A small belt conveyor needs a front and a rear axle, and one design should serve both: 120 a year. Positions are measured along the axle from its middle.

Ball bearings with 3 mm bores carry it, centred at -28.3 and +28.3 mm in front, and at -28.3 and +23.9 mm at the rear. Pulleys with 3 mm bores go on from both ends. Their hubs end at 39.3 mm each side, and each has an M2 set screw at 37.3 mm. The round belts lie at ±33 mm; at the rear a drive belt runs at +28.6 mm too.

Allow 20 N of pull per belt, tension included, all in one direction as the worst case. Speed is 200 rpm. Pulleys must come off for service without damaging the bearings. Clean room air.

The worst place is the rear axle at its +23.9 mm bearing, where two belts hang outside: 20 x 9.1 + 20 x 4.7 = 276 N mm. On a 2.99 mm round that is 105 MPa, well within hardened 420 stainless. A hard surface also resists wear where an inner ring may creep on its slide fit.

The axle is one plain diameter, sawn from bar, hardened and ground to 2.99 mm. With no shoulders it slides through both bearings from either side, and the same piece fits front and rear.

It is 78 mm long, so each end stops 0.3 mm inside the pulley's hub. A flat 4.5 mm long at each end lies under the set screw. It is about 0.25 mm deep, so the screw's mark stays below the round and the pulley pulls off freely. Both flats face the same way, and the ends are chamfered 0.3 mm.

The model, in CadQuery:

```python
"""Axle."""

import cadquery as cq

SIDES = (-1, 1)
AXLE_PLAY = 0.01
FLAT = 0.5
AXLE_D = 3
AXLE_L = 78

AXLE_FLAT_L, AXLE_EDGE = 4.5, 0.3

axle = (
    cq.Workplane("XY")
    .cylinder(AXLE_L, (AXLE_D - AXLE_PLAY) / 2)
    .edges("%CIRCLE")
    .chamfer(AXLE_EDGE)
)
for s in SIDES:
    axle = axle.cut(
        cq.Workplane("XY")
        .box(AXLE_D, AXLE_D, 2 * AXLE_FLAT_L, centered=(False, True, True))
        .translate(((AXLE_D - FLAT) / 2, 0, s * AXLE_L / 2))
    )

result = axle
```
